A 6 mm lever pivot stands out from a side plate, and this bracket has to hold up its outer end against 356 N downward. With the pivot's axis at the plate's outer face as datum, and right and left as seen looking outward from the plate, the lever set fills the first 24 mm outward and stays, to the right of the axis, above a level 9.5 mm below it; a channel flange offers an upright face 3.5 mm to the right, with two 4.8 mm holes for M4 screws 14 mm out, 20.5 and 30.5 mm down, and the plate has an M3 screw 6.5 mm to the left and 29 mm down. Stud and flange vary by some tenths, yet no gap may remain under the pivot. We need 6,000 of this hand a year.

The bracket must pass under the lever set and come up outside it, so it is a U of 2 mm galvanised sheet from a progressive die. A foot lies on the plate, a web on the flange, and a leg rises to the pivot.

The leg starts 24.3 mm out, 0.3 mm clear of the levers, and ends in an eye 13 mm wide with a 6.1 mm bore. The web stays at least 11 mm below the axis.

Its two M4 threads are in collars drawn from the sheet. If they alone hold the load, 11.3 mm outside them, each screw takes about 440 N by friction, which is near its limit.

The foot's hole is 4 mm for the M3 screw. With the room in the flange's holes, the bracket can be pushed up against the pivot before tightening, so tolerances leave no gap.

The model, in OpenSCAD:

```openscad
// Front pivot bracket. The front (out = 1) or rear bracket; they mirror each other. A U with its web on the channel's flange, here called the tongue; y = 0 is the plate's outer face, and the pivot's axis lies at x = 29, z = 47. For the front bracket X runs to the right, Y outward and Z up.

$fn = 96;
eps = 0.01;

PLATE_T = 2;
SHEET_T = 1.2;
PLATE_BEND = 2 * PLATE_T;
CORNER_R = 1.5;
HALF_GAP = 180;
PLATE_OUT = HALF_GAP + PLATE_T;
PIVOT_AT = [29, 47];
PIVOT_D = 6;
CHANNEL_X = [-40.2, 33.7];
CHANNEL_PEG = [12, 18];
CHANNEL_SCREWS = [for (side = [-1, 1]) [CHANNEL_PEG[0] + side * 10.5, CHANNEL_PEG[1]]];
TONGUE_SCREWS = [for (z = [16.5, 26.5]) [196, z]];
LEVER_Y = 195.5;
LEVER_W = 21;
EYE_R = 6.5;
EYE_PLAY = 0.3; // beside the lever
EYE_LEG_Z = [22.5, 36]; // at its bend; the foot's screw is driven under it
EYE_LEG_X = 15.5;
PIVOT_FOOT_X = 16;
PIVOT_FOOT_Z = [9, 27];
PIVOT_FOOT_HOLE = 4; // for M3, with room to settle
PIN_PLAY = 0.1;
EYE_Y = LEVER_Y + LEVER_W / 2 + EYE_PLAY - PLATE_OUT;
PIVOT_BORE = PIVOT_D + PIN_PLAY;
TONGUE_X = CHANNEL_X[1] - SHEET_T;
SCREW_D = 4;
COLLAR_HEIGHT = 1.7;

function unit(v) = v / norm(v);

// The points of one corner, rounded where it has a radius.
function turn(before, at, after, radius) =
    radius == 0 ? [at] :
    let (
        back = unit(before - at),
        ahead = unit(after - at),
        half = acos(back * ahead) / 2,
        centre = at + unit(back + ahead) * radius / sin(half),
        start = at + back * radius / tan(half) - centre,
        from = atan2(start[1], start[0]),
        sweep = sign(cross(-back, ahead)) * (180 - 2 * half),
        steps = ceil($fn * abs(sweep) / 360)
    )
    [for (i = [0 : steps]) centre + radius * [cos(from + sweep * i / steps), sin(from + sweep * i / steps)]];

// A polygon with round corners; a corner [u, v, radius] has its own radius.
module contour(corners, r = CORNER_R) {
    n = len(corners);
    points = [for (c = corners) [c[0], c[1]]];
    polygon([
        for (k = [0 : n - 1])
            each turn(points[(k + n - 1) % n], points[k], points[(k + 1) % n],
                      len(corners[k]) > 2 ? corners[k][2] : r)
    ]);
}

// Fills the span along an axis: "x" is drawn in (y, z), "y" in (x, z).
module between(axis, span) {
    if (axis == "x")
        translate([span[0], 0, 0]) rotate([90, 0, 90])
            linear_extrude(span[1] - span[0]) children();
    else
        translate([0, span[1], 0]) rotate([90, 0, 0])
            linear_extrude(span[1] - span[0]) children();
}

// A flat leg that fills the span along the axis.
module panel(axis, span, corners, r = CORNER_R) {
    between(axis, span) contour(corners, r);
}

// A round hole through the span.
module hole(axis, span, at, d) {
    between(axis, [span[0] - eps, span[1] + eps])
        translate(at) circle(d = d);
}

// The quarter round between two legs, which run along +x and +y from the outer corner.
module bend(length, t) {
    linear_extrude(length)
        intersection() {
            translate([2 * t, 2 * t])
                difference() {
                    circle(2 * t);
                    circle(t);
                }
            square(2 * t + eps);
        }
}

// Places the tapped collars' axes on the web's inner face.
module at_tongue_screws() {
    for (s = TONGUE_SCREWS)
        translate([TONGUE_X - PLATE_T, s[0] - PLATE_OUT, s[1]])
            rotate([0, -90, 0]) children();
}

out = 1;

px = PIVOT_AT[0];
pz = PIVOT_AT[1];
z0 = PIVOT_FOOT_Z[0];
z1 = PIVOT_FOOT_Z[1];
low = EYE_LEG_Z[0];
high = EYE_LEG_Z[1];
root = TONGUE_X - PLATE_BEND;
end = EYE_Y + PLATE_T;
near = PLATE_BEND;
far = end - PLATE_BEND;
foot = [0, PLATE_T];
leg = [EYE_Y, end];
web = [
    [near, z1, 0], [near, z0, 0], [far - 3, z0, 4], [far - 3, low, 2.8],
    [far, low, 0], [far, high, 0], [far - 8, high, 5], [near + 2, z1, 2]
];

module bracket() {
    difference() {
        union() {
            panel("x", [TONGUE_X - PLATE_T, TONGUE_X], web);
            translate([TONGUE_X, 0, z0]) rotate(90) bend(z1 - z0, PLATE_T);
            panel("y", foot, [[root, z0, 0], [root, z1, 0], [PIVOT_FOOT_X, z1], [PIVOT_FOOT_X, z0]], 3);
            translate([TONGUE_X, end, low]) rotate(180) bend(high - low, PLATE_T);
            panel("y", leg, [
                [root, low, 0], [root, high, 0], [root, high + 3, 2],
                [px + EYE_R, pz - EYE_R + 1, 3], [px + EYE_R, pz + EYE_R], [px - EYE_R, pz + EYE_R],
                [EYE_LEG_X, high + 1, 10], [root - 8, low]
            ], 5);
            at_tongue_screws()
                translate([0, 0, -PLATE_T / 2])
                    cylinder(h = PLATE_T / 2 + COLLAR_HEIGHT, r = SCREW_D / 2 + PLATE_T / 2);
        }
        hole("y", foot, CHANNEL_SCREWS[1], PIVOT_FOOT_HOLE);
        hole("y", leg, PIVOT_AT, PIVOT_BORE);
        at_tongue_screws()
            translate([0, 0, -PLATE_T - eps])
                cylinder(h = PLATE_T + COLLAR_HEIGHT + 2 * eps, d = SCREW_D);
    }
}

mirror([0, out < 0 ? 1 : 0, 0]) bracket();
```
